A warehouse robot, built 600 times a year for dry halls, needs the floor of its welded chassis. Measured from the base's middle (x left, y rearward), walls 3 mm thick stand on it with inner faces at x ±107, tied by cross members at y -193, 23 and 220; a lift presses down with up to 5.9 kN through feet at x ±31, y 36 and 208, and its belt, with pulleys at y 110 and 183, is changed from below. Drive wheels 170 in diameter and 55 wide stand at x ±185, y 110, their axles 60 above the plate's underside, with 120 mm brakes and moving arms whose inner faces lie at x ±126; the arms' rubber stops sit at x ±130, y 36, a 7 kg battery, 160 x 210, slides out toward -x from y -85, and cover brackets need support near x ±200, y ±236. Castors that swivel about x ±122, y -300 and 322 sweep a radius of 62 mm at the plate's level.

The plate must carry the lift, yet leave room for wheels that sink through its level. I cut it by laser from 5 mm S355, which welds to the walls and needs no tooling when a hole moves.

- The lift's feet stand 11 to 13 mm from the cross members, so the plate passes their load on over a short distance.
- Each wheel bay clears the tyre's inner face by 4.5 mm and the arm by 4. Metal is left at y 36 for the arm's rubber stop.
- The left edge is cut away ahead of the wheel to save weight. The right edge stays whole, because the battery slides over it.
- Arms 33 mm wide reach out to the cover brackets.
- A hatch 84 mm wide opens below the belt. It narrows to 36 between the rear feet, to leave metal around them.
- Tapped holes take the hatch's lid and the battery's keeper.
- The laser leaves the edges of both faces sharp, where hands reach through the hatch and the battery slides out. A 0.3 mm chamfer all round, at the holes too, takes the sharpness off.

The model, in CadQuery:

```python
"""Floor plate."""

import cadquery as cq

CLEAR = {3: 3.4, 4: 4.5, 5: 5.5, 6: 6.6, 8: 9}  # ISO 273, medium
EDGE_BREAK = 0.3  # chamfer round both faces
RACK_Y = 110
FLOOR_W = 420
FLOOR_Y = 253
FLOOR_FRONT = -228
FLOOR_T = 5
EAR = 33  # width of the arms that carry the cover brackets
WHEEL_D = 170
WHEEL_W = 55
WHEEL_X = 185
AXLE_Y = RACK_Y
BRAKE_D = 120
ROCKER_X = 130
ROCKER_T = 8
BUFFER_YS = (36, 42)
SCREW_Y = RACK_Y
PILLAR_HOLES = (31, 86)
BEAM_SHIFT = 12
BELT_HATCH_W = 84
BELT_HATCH_L = 142
BELT_HATCH_Y = SCREW_Y + 34
BELT_LID_HOLES = (49, 50)
BELT_NECK_W, BELT_NECK_L = 36, 22  # the hatch narrows between the rear pillars
BATTERY_W = 160
BATTERY_Y = -85
BATTERY_PLAY = 1
KEEPER_HOLES = (22, 40)
SIDES = (-1, 1)


def four(x, y, about=(0, 0)):
    """The corners of a rectangular pattern."""
    return [(about[0] + sx * x, about[1] + sy * y) for sy in SIDES for sx in SIDES]


def outline(*corners):
    """A closed outline through corners (x, y) or (x, y, radius), as thick as the floor."""
    body = cq.Workplane("XY").polyline([c[:2] for c in corners]).close().extrude(FLOOR_T)
    for x, y, radius in (c for c in corners if len(c) == 3):
        body = body.edges(cq.selectors.NearestToPointSelector((x, y, FLOOR_T / 2))).fillet(radius)
    return body


def symmetric(*half):
    """An outline from its half at positive x."""
    return outline(*half, *[(-c[0], *c[1:]) for c in reversed(half)])


FLOOR_BUFFERS = [(s * ROCKER_X, BUFFER_YS[0]) for s in SIDES]
BEAM_FEET = four(*PILLAR_HOLES, (0, BEAM_SHIFT))
PILLARS = [(x, SCREW_Y + y) for x, y in BEAM_FEET]
KEEPER_X = -BATTERY_W / 2 - BATTERY_PLAY
KEEPER_SCREWS = [(KEEPER_X - KEEPER_HOLES[0], BATTERY_Y + s * KEEPER_HOLES[1]) for s in SIDES]
BELT_LID_SCREWS = four(*BELT_LID_HOLES, (0, BELT_HATCH_Y))

edge, wheel, rocker = FLOOR_W / 2, WHEEL_X - WHEEL_W / 2 - 4.5, ROCKER_X - ROCKER_T
front, brake, rear = AXLE_Y - WHEEL_D / 2, AXLE_Y - BRAKE_D / 2 + 5, FLOOR_Y - EAR
bay = [(edge, front), (wheel, front, 8), (wheel, brake, 8), (rocker, brake, 8), (rocker, rear, 15), (edge, rear)]  # wheel and brake drop into it
hatch, neck = BELT_HATCH_Y - BELT_HATCH_L / 2, BELT_HATCH_Y + BELT_HATCH_L / 2 - BELT_NECK_L

plate = symmetric((edge - EAR, FLOOR_FRONT, 12), (edge - EAR, -FLOOR_Y, 3), (edge, -FLOOR_Y, 3), (edge, FLOOR_Y, 3))
for s in SIDES:
    plate = plate.cut(outline(*[(s * x, *rest) for x, *rest in bay]))
# the right side stays whole, as the battery's slide
plate = plate.cut(
    outline((edge, FLOOR_FRONT + EAR), (rocker, FLOOR_FRONT + EAR, 15), (rocker, front - 5, 15), (wheel, front - 5, 8), (wheel, brake), (edge, brake))
)
plate = (
    plate.copyWorkplane(cq.Workplane("XY", origin=(0, 0, FLOOR_T)))
    .pushPoints(FLOOR_BUFFERS + PILLARS)
    .hole(CLEAR[6])
    .pushPoints(KEEPER_SCREWS)
    .hole(5)
)
# the belt is tightened and changed from below
plate = (
    plate.cut(
        symmetric((BELT_HATCH_W / 2, hatch, 15), (BELT_HATCH_W / 2, neck, 10), (BELT_NECK_W / 2, neck, 8), (BELT_NECK_W / 2, neck + BELT_NECK_L, 10))
    )
    .copyWorkplane(cq.Workplane("XY", origin=(0, 0, FLOOR_T)))
    .pushPoints(BELT_LID_SCREWS)
    .hole(4)
)
# hands reach through the hatch, and the battery slides over the right edge
plate = plate.faces("<Z or >Z").edges().chamfer(EDGE_BREAK)

result = plate
```
